A small folding drone needs its upper body skin. In mm, with the nose toward −y and the ground at z 0, it lands on a nose tray 54 wide at z 38.8 and on a frame deck 39 wide at z 27. Six 1.7 × 6 screws come from below at (±10, 40.5), (±8, −39) and (±22, −48.3), entering it at z 27, 28.1 and 34.5. It closes the front arms' hinges: 6 mm journals at (±20.5, −32), z 38.6–40.4, each pushed sideways with about 5 N by rotor lift. A tact switch at (0, −9.4) has its stem top at z 32 and 0.15 travel, and must be pressed from outside. A red window 20.8 × 4.6, its length along y, fills a 21 × 4.8 opening in the roof centred at y 14; its flange inside is 23.4 × 7.2. The nose lens, 48 wide and z 34.8–42.4, shows at the front, and a light board behind it ends at z 41.8. Yearly need: 100,000.

The cover is a large skin on a flying toy, so it is ABS moulded at 0.9 mm in the walls and 0.95 in the roof. A crown and lengthwise creases stiffen the roof without extra plastic. The parting steps down from the wide nose to the narrow waist.

Each hinge journal turns in a 6.15 mm seat. Its 5 N side load would rock a lone boss on a thin roof, so ribs run from each seat to the two nearest screw bosses, and another joins the two bosses at y −39.

The power button costs no extra part. A C-shaped slit, 1.25 mm wide, frees a tongue with a 7 mm round end. A post under it stops 0.3 mm above the switch stem, so the button doesn't rest on the switch.

The red window fits into a sloped seat from inside, where its flange is glued. Two short ribs keep the light board from rising.

The part in build123d (millimetres):

```python
"""Top cover."""

import functools
import math
from build123d import *

WALL = 0.9
DRAFT = 0.8
PLAY = 0.1
RUNNING = 0.15
BODY_PILOT = 1.35
BODY_BOSS = 3.6
COVER_SCREW_LENGTH = 6
FRONT_HINGE = (20.5, -32)
JOURNAL_D = 6
DECK_Z = 27
WING_Z = 38.8
NOSE_FLOOR = 33.4
HULL_FRONT, HULL_DRAFT = -7.3, 3
HULL = [(19.4, -16), (19.4, 20), (18, 35), (15.6, 47, 4.5), (0, 51.7, 45)]
NOSE = [(0, -68.9, 62), (16, -65), (25, -57.4)]
WING = [*NOSE, (27.2, -43), (27.6, -17.5), (16, -3.7)]
ROOF = [(-70, 44.3, 15.3, 43.9, 20.5, 43.6, 42.9), (-52, 45.2, 15.5, 44.5, 20.7, 43.8, 42.2), (-30, 45.2, 15.3, 44.3, 20.9, 42.8, 41.1),
        (-7, 44.2, 15, 43.2, 21, 41.1, 39.6), (16, 42.1, 14.2, 41.1, 21, 37, 34), (36, 39.2, 13.2, 38.4, 21, 33.4, 30), (53, 36, 12.4, 35.3, 21, 29.8, 26)]
ROOF_WALL, TRAY_FLOOR, WING_BEVEL = 0.95, 1.1, 0.8
BUTTON_Y, BUTTON_D, BUTTON_SLIT, BUTTON_NECK, BUTTON_ROOT, PLUNGER_Y, PLUNGER_D = -7.2, 7, 1.25, 4.8, -1, -9.4, 2.2
WINDOW_Y, WINDOW_Z, WINDOW_SLOPE, WINDOW_SIZE, WINDOW_FLANGE = 14, 42, -5.8, (21, 4.8), 1.2
LENS = [(0, 36.4), (15.3, 36.4), (17, 34.8), (20.5, 34.8), (23.7, 36), (24.1, WING_Z - 1), (24.1, WING_Z + 1), (23.8, 42.1), (0, 42.4)]  # seen from the front
DECK_SCREW = (10, 40.5)
TRAY_SCREW = (8, -39)
NOSE_SCREW = (22, -48.3)
BOARD_Z = 29.6
BOARD_THICK = 0.8
BOARD_TOP = BOARD_Z + BOARD_THICK
SWITCH_SIZE = (3, 2.5, 1.2)
SWITCH_STEM = (1.5, 0.4)
PLUNGER_GAP = 0.3
LIGHT_Y = -51.8
LIGHT_SIZE = (46, 7)
LIGHT_LOW = 34.8


def both(half):
    """A symmetric outline from its half."""
    return [*half, *[(-p[0], *p[1:]) for p in reversed(half) if p[0] > 0]]


def sided(points, side):
    return [(side * p[0], *p[1:]) for p in points]


def pairs(*points):
    return [(side * x, *rest) for x, *rest in points for side in (1, -1)]


def box(x0, x1, y0, y1, r=0):
    return [(x, y, r) for x, y in ((x0, y0), (x1, y0), (x1, y1), (x0, y1))]


def polar(centre, radius, angle):
    return centre[0] + radius * math.cos(math.radians(angle)), centre[1] + radius * math.sin(math.radians(angle))


def anticlockwise(points):
    area = sum(a[0] * b[1] - a[1] * b[0] for a, b in zip(points, points[1:] + points[:1]))
    return points if area > 0 else points[::-1]


def inset(points, by):
    """The outline moved inward."""
    points, moved = anticlockwise(points), []
    for a, p, b in zip(points[-1:] + points, points, points[1:] + points[:1]):
        u, v = Vector(p[0] - a[0], p[1] - a[1]).normalized(), Vector(b[0] - p[0], b[1] - p[1]).normalized()
        shift = Vector(-u.Y - v.Y, u.X + v.X) * (by / (1 + u.dot(v)))
        radius = max(p[2] - math.copysign(1, u.cross(v).Z) * by, 0.3) if p[2:] and p[2] else 0
        moved.append((p[0] + shift.X, p[1] + shift.Y, radius))
    return moved


def outline(points, plane=Plane.XY):
    points = anticlockwise(points)
    with BuildSketch(plane) as sketch:
        Polygon(*[p[:2] for p in points], align=None)
        for p in points:
            if p[2:] and p[2]:
                fillet(sketch.vertices().sort_by_distance((p[0], p[1], 0))[0], p[2])
    return sketch.sketch


def lean(height, draft=DRAFT):
    return abs(height) * math.tan(math.radians(draft))


def prism(points, z0, z1, draft=DRAFT, mode=Mode.ADD, plane=Plane.XY):
    """The outline at z0, drawn to z1 and narrowing by the draft."""
    if draft:
        loft([outline(points, plane.offset(z0)), outline(inset(points, lean(z1 - z0, draft)), plane.offset(z1))], ruled=True, mode=mode)
    else:
        extrude(outline(points, plane.offset(z0)), z1 - z0, dir=plane.z_dir, mode=mode)


def across(points, plane, half=90, mode=Mode.ADD):
    """A side or front view, drawn through both ways."""
    prism(points, -half, half, 0, mode, plane)


def turned(profile, at=(0, 0), mode=Mode.ADD):
    """A half section (radius, z), revolved about an upright axis."""
    revolve(outline(profile, Plane((*at, 0), x_dir=(0, 1, 0), z_dir=(1, 0, 0))), Axis((*at, 0), (0, 0, 1)), mode=mode)


def post(at, d, z0, z1, draft=DRAFT, mode=Mode.ADD):
    """A round boss, or the hole of a core pin: d at z0, narrowing toward z1."""
    turned([(0, z0), (d / 2, z0), (d / 2 - lean(z1 - z0, draft), z1), (0, z1)], at, mode)


def bore(at, d, z0, z1, lead=0.0, draft=0.0):
    """A hole from its mouth at z0, with a lead-in."""
    mouth = [(d / 2 + lead, z0), (d / 2, z0 + math.copysign(lead, z1 - z0))] if lead else [(d / 2, z0)]
    turned([(0, z0), *mouth, (d / 2 - lean(z1 - z0, draft), z1), (0, z1)], at, Mode.SUBTRACT)


def pilot(at, d, z0, z1):
    """The cored hole for a tapping screw."""
    bore(at, d + 0.04, z0, z1, 0.2, 0.6)


@functools.cache
def roof(lower=0.0):
    """All that lies under the top cover's crowned and creased roof."""
    sections = []
    for y, ridge, crease_x, crease_z, shoulder_x, shoulder_z, edge_z in ROOF:
        flank = [(crease_x - lower / 4, crease_z - lower), (shoulder_x - lower / 3, shoulder_z - lower), (30, edge_z - 1.1 * lower), (30, 20)]
        with BuildSketch(Plane.XZ.offset(-y)) as section:
            with BuildLine():
                Polyline(*both(flank))
                ThreePointArc(both(flank)[-1], (0, ridge - lower), flank[0])
            make_face()
        sections.append(section.sketch)
    with BuildPart() as under:
        loft(sections)
    return under.part


def hull():
    """The top cover's waist and tail."""
    with BuildPart() as form:
        prism(both(HULL), DECK_Z, 47, HULL_DRAFT)
        across([(HULL_FRONT, DECK_Z), (60, DECK_Z), (60, 47), (HULL_FRONT - lean(47 - DECK_Z), 47)], Plane.YZ, mode=Mode.INTERSECT)
    return form.part


def cover_room(wall, low=0.0):
    """The room inside the top cover."""
    with BuildPart() as room:
        prism(inset(both(WING), wall), WING_Z - low, 47, HULL_DRAFT)
        add(hull(), mode=Mode.SUBTRACT)
        prism(inset(both(HULL), wall), DECK_Z - low, 47, HULL_DRAFT)
        add(roof(ROOF_WALL * wall / WALL), mode=Mode.INTERSECT)
    return room.part


WINDOW_PLANE = Plane((0, WINDOW_Y, WINDOW_Z), x_dir=(1, 0, 0), z_dir=(0, -math.sin(math.radians(WINDOW_SLOPE)), math.cos(math.radians(WINDOW_SLOPE))))
WINDOW_SEAT = -1.3


def window_outline(more):
    length, width = (size + 2 * more for size in WINDOW_SIZE)
    with BuildSketch(Plane((0, WINDOW_Y, WINDOW_Z - 6))) as sketch:
        SlotOverall(length, width, rotation=90)
    return sketch.sketch


def window_slab(more, z0, z1):
    """The window's outline, between two planes that slope with the roof."""
    with BuildPart() as slab:
        extrude(window_outline(more), 12)
        prism(box(-20, 20, -30, 30), z0, z1, 0, Mode.INTERSECT, WINDOW_PLANE)
    return slab.part


def lens_opening(mode=Mode.SUBTRACT):
    prism(inset(both(LENS), -PLAY), 54.5, 90, 0, mode, Plane.XZ)


PLUNGER_Z = BOARD_TOP + SWITCH_SIZE[2] + SWITCH_STEM[1] + PLUNGER_GAP

with BuildPart() as inside:  # bosses and seats, trimmed to the roof
    for screw, low in ((DECK_SCREW, DECK_Z), (TRAY_SCREW, DECK_Z + TRAY_FLOOR), (NOSE_SCREW, NOSE_FLOOR + TRAY_FLOOR)):
        for at in pairs(screw):
            post(at, BODY_BOSS, low, 46, -0.6)
    for at in pairs(FRONT_HINGE):
        post(at, JOURNAL_D + 2.4, WING_Z, 46, -DRAFT)
    for side in (1, -1):  # ribs brace each arm's seat against the nearest screws
        for x, y in (TRAY_SCREW, NOSE_SCREW):
            heading = math.degrees(math.atan2(y - FRONT_HINGE[1], x - FRONT_HINGE[0]))
            prism(sided([polar(end, WALL / 2, heading + turn) for end, turn in ((FRONT_HINGE, 90), ((x, y), 90), ((x, y), -90), (FRONT_HINGE, -90))], side), WING_Z, 46, -0.6)
    prism(box(-TRAY_SCREW[0], TRAY_SCREW[0], TRAY_SCREW[1] - WALL / 2, TRAY_SCREW[1] + WALL / 2), WING_Z + 1.2, 46, -0.6)
    for at in pairs(FRONT_HINGE):
        bore(at, JOURNAL_D + RUNNING, WING_Z, 46, 0.3, 0.6)
    for side in (1, -1):
        prism(sided(box(7.5, 8.5, LIGHT_Y - 3, LIGHT_Y + 2), side), LIGHT_LOW + LIGHT_SIZE[1] + PLAY, 46, -DRAFT)
    post((0, PLUNGER_Y), PLUNGER_D, PLUNGER_Z, 46, -0.6)
    add(window_slab(WINDOW_FLANGE + 0.3, WINDOW_SEAT, 2))
    add(roof(ROOF_WALL / 2), mode=Mode.INTERSECT)
with BuildPart() as cover:
    prism(both(WING), WING_Z, 47, HULL_DRAFT)
    add(hull())
    add(roof(), mode=Mode.INTERSECT)
    chamfer([edge for edge in cover.edges() if min(abs(v.X) for v in edge.vertices()) > NOSE[-1][0] - 1 and min(v.Z for v in edge.vertices()) > WING_Z + 0.5], WING_BEVEL)
    add(cover_room(WALL), mode=Mode.SUBTRACT)
    lens_opening()
    add(inside.part)
    for screw, low in ((DECK_SCREW, DECK_Z), (TRAY_SCREW, DECK_Z + TRAY_FLOOR), (NOSE_SCREW, NOSE_FLOOR + TRAY_FLOOR)):
        for at in pairs(screw):
            pilot(at, BODY_PILOT, low, low + COVER_SCREW_LENGTH - 0.2)
    extrude(window_outline(0), 12, mode=Mode.SUBTRACT)
    with BuildSketch(Plane((0, BUTTON_Y, 41))):  # the slit that frees the power button
        Circle(BUTTON_D / 2 + BUTTON_SLIT)
        with Locations((0, 0)):
            Rectangle(BUTTON_NECK + 2 * BUTTON_SLIT, BUTTON_ROOT - BUTTON_Y, align=(Align.CENTER, Align.MIN))
            Rectangle(BUTTON_NECK, 10, align=(Align.CENTER, Align.MIN), mode=Mode.SUBTRACT)
        Circle(BUTTON_D / 2, mode=Mode.SUBTRACT)
    extrude(amount=6, mode=Mode.SUBTRACT)
    with BuildPart(mode=Mode.SUBTRACT):  # the ring on the button
        turned([(2.1, 42), (2.6, 42), (2.6, 46), (2.1, 46)], (0, BUTTON_Y))
        add(roof(0.2), mode=Mode.SUBTRACT)

result = cover.part
```
